A roller that stops every 60° has to report each stop to a slotted light barrier, and this part, turning with the roller's drive gear, does the signalling. It screws to two bosses on the gear, 15 mm either side of the axis, with 2.9 mm tapping screws whose heads measure 5.5 mm. The barrier's gap is 4.8 mm wide and its beam crosses 25 mm from the axis, with the fork's floor at 28.8 mm; with the two screws on a line through the beam, the roller is at one of its stops, and light must pass there and at the five others. It turns at up to 15 rpm in a dry, lightly greased gear bay, and 1,500 are needed a year.

Six stops call for six openings. Slots 2 mm wide run in from the rim to a radius of 21.5, well past the beam at 25. At that radius 2 mm is about 4.6° of turn, which marks the stop closely enough for a pocket. One pair of slots lies in line with the screws, as the stop position demands, and still leaves nearly 4 mm to the screw heads.

The diameter of 56 keeps the rim 0.8 mm off the fork's floor. At 1 mm thick, the disc has 1.9 mm of air on each side in the gap, enough for a moulded gear that wobbles a little.

It is a flat blank in stainless 304, cut by laser with its slots, two 3.1 mm screw holes and a 12 mm centre hole in one pass. It needs no tool and no bending.

CAD program (CadQuery, mm):

```python
"""Index disc."""

import cadquery as cq

POCKETS = 6
SHAFT_D = 10
DISC_D = 56
DISC_T = 1
DISC_SCREW_R = 15
DISC_SLOT_R = 25
SIDES = (-1, 1)
DISC_SCREWS = [(0, s * DISC_SCREW_R) for s in SIDES]

disc = (
    cq.Workplane("XY")
    .circle(DISC_D / 2)
    .circle(SHAFT_D / 2 + 1)
    .pushPoints(DISC_SCREWS)
    .circle(1.55)
    .extrude(DISC_T)
)

slots = (
    cq.Workplane("XY")
    .polarArray(DISC_D / 2, 30, 360, POCKETS)
    .slot2D(DISC_D - 2 * DISC_SLOT_R + 7, 2)
    .extrude(DISC_T)
)

result = disc.cut(slots)
```
